- Carries the drive for a robot's forearm roll from a gear behind the elbow to a reducer at the forearm's nose. Lengths run forward from the elbow's axis.
- Gear: -340 to -318 mm, for a 60 mm seat, with an 8 mm keyway.
- Ball bearing 60 × 95 × 18: -118 to -100. It must be stopped from moving forward.
- Lip seal for a 60 mm shaft: 820 to 828.
- Reducer input: a 60.04 mm socket from 923, with its floor at 979 and an 8 mm keyway. It must slide on and off during service.
- A second shaft, 41 mm at its thickest, turns inside at its own speed. Its needle bearings, 47 mm outside and 16 long, sit in the two ends of this part. Its thrust washer, with its face at -342.5, runs against this part's rear end, which must stand at -342.
- Peak torque 85 N m, at up to 1,620 rpm.
- 300 a year.

With another shaft running inside, this has to be a tube. I saw it from 42CrMo4, turn the end faces to a length of 1,320 mm, as the thrust washer runs on the rear one, and grind only the ends, to 60.01 mm. The middle stays at 61 mm, which saves grinding 900 mm of length. The step at -100 also stops the ball bearing, but at 0.5 mm it is lower than the ring's 1.1 mm corner radius, so it bears only light thrust.

The bore is 46 mm, 2.5 mm clear of the inner shaft all round. It opens to 46.98 for 16 mm at each end, to grip the needle bearings.

Torque hardly loads it: 85,000 / 27,800 = 3 MPa. The thin spot is behind the rear keyway, 4 mm deep over a needle seat, where about 2.5 mm of wall is left. The key there is 18 mm long and presses the wall with about 70 MPa. The front key is 36 mm long, because the reducer slides along it. The front end stops 1 mm short of the socket's floor.

The lip seal asks for more than a ground tube. At 1,620 rpm the lip rubs at 5.1 m/s, which calls for about 55 HRC, and quenched and tempered 42CrMo4 has about 30. So I have the band from 815 to 835 mm induction-hardened to 55 HRC, then plunge-ground, so that no spiral marks carry grease past the lip. A sharp front end would cut the lip as it passes through, so the end has a 20° chamfer down to 56 mm, 5.5 mm long. The keyway's edges would cut it too, and a thin sleeve covers them while the seal is fitted.

CAD program (build123d, mm):

```python
"""J4 shaft."""

import math
from collections import namedtuple
from build123d import *

HERE = Location()
MIDDLE = ((0, 0),)
WAYS = {"+X": (1, 0, 0), "-X": (-1, 0, 0), "+Y": (0, 1, 0), "-Y": (0, -1, 0), "+Z": (0, 0, 1), "-Z": (0, 0, -1)}
PITCH = {3: 0.5, 4: 0.7, 5: 0.8, 6: 1, 8: 1.25, 10: 1.5, 12: 1.75, 16: 2, 20: 2.5}
Cut = namedtuple("Cut", "kind at d depth spots", defaults=[MIDDLE])
Shaft = namedtuple("Shaft", "d bore x0 x1 journals seats key keys grooves feather races", defaults=[(), False, ()])


def facing(way, x=0, y=0, z=0):
    return Location(Plane((x, y, z), (0, 1, 0) if way[1] == "X" else (1, 0, 0), WAYS[way]))


def polar(r, angle):
    return r * math.cos(math.radians(angle)), r * math.sin(math.radians(angle))


def oblong(x0, x1, y0, y1, r):
    return (x0 + r, y0 + r, r), (x1 - r, y0 + r, r), (x1 - r, y1 - r, r), (x0 + r, y1 - r, r)


LEAD_IN = 0.8
TIGHT = 0.01
KEY_8 = (8, 7, 4)
KEY_L = 18
FEATHER_L = 36
NEEDLE_L = 16
CUP_FIT = 0.02
RACE_FIT = 0.01
GROOVE_W = 1.3
JOINT_X = -110
NOSE_X = 922
GEAR_X = {"J4": -340, "J5": -366, "J6": -392}
WALL_X = (812, 828)
J4_SHAFT = Shaft(60, 47, GEAR_X["J4"] - 2, NOSE_X + 56, (JOINT_X + 10, WALL_X[0]), NEEDLE_L, KEY_8, (GEAR_X["J4"] + 11, NOSE_X + 20), feather=True)
# The seal's lip runs on a band from 815 to 835, induction-hardened to 55 HRC and plunge-ground
LEAD_D, LEAD_ANGLE = 56, 20  # the front end's chamfer, which opens the lip: diameter at the tip, degrees from the axis


def belt(outline, inset=0):
    """For each circle of an outline: where the belt meets it, the middle of its arc, where it leaves, and the radius."""
    circles = [(x, y, r - inset) for x, y, r in outline]
    normals = [math.degrees(math.atan2(v - y, u - x) - math.acos((r - s) / math.hypot(u - x, v - y))) for (x, y, r), (u, v, s) in zip(circles, circles[1:] + circles[:1])]
    arcs = []
    for k, (x, y, r) in enumerate(circles):
        before, after = normals[k - 1], normals[k]
        sweep_angle = (after - before) % 360 if r > 0 else -((before - after) % 360)
        arcs.append((*[(x + polar(r, a)[0], y + polar(r, a)[1]) for a in (before, before + sweep_angle / 2, after)], r))
    return arcs


def sketch(outline, inset=0):
    if len(outline) == 1:
        x, y, r = outline[0]
        return Face(Wire.make_circle(r - inset, Plane((x, y, 0))))
    arcs, edges = belt(outline, inset), []
    for (start, middle, end, r), following in zip(arcs, arcs[1:] + arcs[:1]):
        if r:
            edges.append(Edge.make_three_point_arc(start, middle, end))
        edges.append(Edge.make_line(end, following[0]))
    return Face(Wire(edges))


def sharp(points):
    return tuple((x, y, 0) for x, y in points)


def spin(outline, at=HERE, mode=Mode.ADD):
    """Revolves an outline in (radius, height) about the z of "at"."""
    add(at * Solid.revolve(Plane.XZ * sketch(outline), 360, Axis.Z), mode=mode)


def drum(d, z0, z1, at=HERE, spots=MIDDLE, mode=Mode.ADD):
    add([at * Pos(x, y, z0) * Solid.make_cylinder(d / 2, z1 - z0) for x, y in spots], mode=mode)


def machine(cuts):
    """Takes holes, threads, seats, slots and keyways out of the piece."""
    tools = []
    for kind, at, d, depth, spots in cuts:
        if kind == "keyway":
            tool = Pos(0, -d[0] / 2, -depth) * Solid.make_box(d[1], d[0], depth)
        elif isinstance(d, tuple):
            length, width, r = d
            tool = Solid.extrude(sketch(((r - length / 2, 0, r), (length / 2 - r, 0, r)) if width == 2 * r else oblong(-length / 2, length / 2, -width / 2, width / 2, r)), (0, 0, -depth))
        else:
            r = d / 2
            wall = [(r + LEAD_IN, 0), (r, -LEAD_IN)] if kind == "seat" else [(r, 0)]
            floor = [(r - PITCH[d] / 2, -depth), (r - PITCH[d] / 2, -depth - 2 * PITCH[d]), (0, -depth - 2 * PITCH[d])] if kind == "tap" else [(0, -depth)]
            tool = Solid.revolve(Plane.XZ * sketch(sharp([(0, 0), *wall, (r, -depth), *floor])), 360, Axis.Z)
        tools += [at * Pos(x, y) * tool for x, y in spots]
    if tools:
        add(tools, mode=Mode.SUBTRACT)


def keyseats(shaft):
    return [Cut("slot", Pos(x, 0, shaft.d / 2), (length, shaft.key[0], shaft.key[0] / 2), shaft.key[2]) for x, length in zip(shaft.keys, (KEY_L, FEATHER_L if shaft.feather else KEY_L))]


def ground_steps(shaft):
    """Diameter, start and end of a shaft's hub seats and needle raceways."""
    (rear, front), (start, finish) = shaft.journals, shaft.races or shaft.journals
    steps = ((shaft.d + TIGHT, shaft.x0, start), (shaft.d - RACE_FIT, start, rear), (shaft.d - RACE_FIT, front, finish), (shaft.d + TIGHT, finish, shaft.x1))
    return [(d, x0, x1) for d, x0, x1 in steps if x1 > x0]


def drive_shaft(shaft):
    """Tube or bar, 1 mm over size between its ground ends."""
    along = facing("+X")
    for step in ground_steps(shaft):
        drum(*step, along)
    drum(shaft.d + 1, *shaft.journals, along)
    if shaft.bore:
        drum(shaft.bore - 1, shaft.x0, shaft.x1, along, mode=Mode.SUBTRACT)
        for x in (shaft.x0, shaft.x1 - shaft.seats):
            drum(shaft.bore - CUP_FIT, x, x + shaft.seats, along, mode=Mode.SUBTRACT)
    for x in shaft.grooves:
        spin(oblong((shaft.d - 1) / 2, shaft.d, x, x + GROOVE_W, 0), along, Mode.SUBTRACT)
    machine(keyseats(shaft))


with BuildPart() as part:
    drive_shaft(J4_SHAFT)
    tip, outside = LEAD_D / 2, LEAD_D / 2 + 3
    spin(sharp(((tip, J4_SHAFT.x1), (outside, J4_SHAFT.x1 - 3 / math.tan(math.radians(LEAD_ANGLE))), (outside, J4_SHAFT.x1))), facing("+X"), Mode.SUBTRACT)

result = part.part
```
